A rubber cushion, 4.5 mm thick, backs the thin sealing sheet of a hygienic valve and needs a reinforcing layer moulded into it. The cushion's underside lies 1.2 mm above a seat 42 mm across and 7 mm deep, which is hollowed to a 23 mm radius, turns over at its edge with a 12 mm radius and flattens outside that diameter. The cushion has a 13.2 mm centre hole with its lower edge rounded to 2.4 mm, and four 9 mm bolt holes on 46 x 54 mm. Outside 42 mm it is clamped between flanges; in the middle a 28 mm pad supports it. The ring between them is free but for two lugs 7 mm wide, and at the 16 bar test takes about 11 N on each millimetre of its length. The middle travels 10 mm, 100 times a day, at 5 to 105 °C. Yearly need: 3,000.

Rubber alone would bulge through the free ring, so the layer must be strong in tension and still bend with every stroke. Woven polyamide, 0.5 mm thick and proofed with rubber so that it bonds, does both. It sits at mid-thickness with 2 mm of rubber on each side, where bending stretches it least.

The cloth is stretched over a dished form and trimmed before moulding, because a flat disc would have to wrinkle or pull off centre in the mould. At 61 mm across it reaches 9.5 mm into the clamped rim all round, which anchors it. The bolt holes begin 31 mm from the centre and the cloth ends at 30.5 mm, so no hole cuts its threads. Inside, it runs to the rounded edge of the centre hole.

The model, in FreeCAD:

```python
"""Ply. Woven cloth in the middle of the cushion, which carries the line's pressure.

Heights run up from the pipe's axis, which lies 9.5 mm below the seat's lowest point.
"""

import math
import FreeCAD as App
import Part
from FreeCAD import Vector

FLANGE_Y = 68
FACE_Z = 16.5
SEAT_R = 21
SEAT_DEPTH = 7
SEAT_EDGE_R = 12
SEAT_ARC = (SEAT_R**2 + SEAT_DEPTH**2) / (2 * SEAT_DEPTH) - SEAT_EDGE_R
SEAT_ANGLE = math.asin(SEAT_R / (SEAT_ARC + SEAT_EDGE_R))
CREST_Z = FACE_Z - SEAT_DEPTH
SHEET_T = 1.2
CUSHION_T = 4.5
BOSS_D = 13
BOSS_ROOT_R = 2.4
PLY_D, PLY_T = 61, 0.5
PLY_LEVEL, CUSHION_HOLE = SHEET_T + (CUSHION_T - PLY_T) / 2, BOSS_D + 0.2
MOUTH_Z = 55


def above_seat(t):
    """All that lies more than t above the body's face and its dished seat."""

    def on_dish(angle):
        r = SEAT_ARC - t
        return Vector(r * math.sin(angle), 0, CREST_Z + SEAT_ARC - r * math.cos(angle))

    def on_edge(angle):
        r = SEAT_EDGE_R + t
        return Vector(SEAT_R - r * math.sin(angle), 0, FACE_Z - SEAT_EDGE_R + r * math.cos(angle))

    crest = Vector(0, 0, CREST_Z + t)
    turn = on_dish(SEAT_ANGLE)
    rim = Vector(SEAT_R, 0, FACE_Z + t)
    dish = Part.Arc(crest, on_dish(SEAT_ANGLE / 2), turn).toShape()
    edge = Part.Arc(turn, on_edge(SEAT_ANGLE / 2), rim).toShape()
    outside = Part.makePolygon([
        rim,
        Vector(FLANGE_Y, 0, FACE_Z + t),
        Vector(FLANGE_Y, 0, MOUTH_Z),
        Vector(0, 0, MOUTH_Z),
        crest,
    ])
    profile = Part.Face(Part.Wire([dish, edge] + outside.Edges))
    return profile.revolve(Vector(0, 0, 0), Vector(0, 0, 1), 360)


def behind_diaphragm(boss_d):
    """All that lies above the diaphragm's back and round its boss."""
    boss = Part.makeCylinder(boss_d / 2, MOUTH_Z, Vector(0, 0, MOUTH_Z), Vector(0, 0, -1))
    body = above_seat(SHEET_T).cut(boss).Solids[0]
    lowest = min(e.CenterOfMass.z for e in body.Edges)
    root = [e for e in body.Edges if e.CenterOfMass.z < lowest + 0.001]
    return body.makeFillet(BOSS_ROOT_R, root)


ply = (
    Part.makeCylinder(PLY_D / 2, MOUTH_Z)
    .common(behind_diaphragm(CUSHION_HOLE))
    .common(above_seat(PLY_LEVEL))
    .cut(above_seat(PLY_LEVEL + PLY_T))
    .removeSplitter()
)

result = ply
Part.show(result)
```
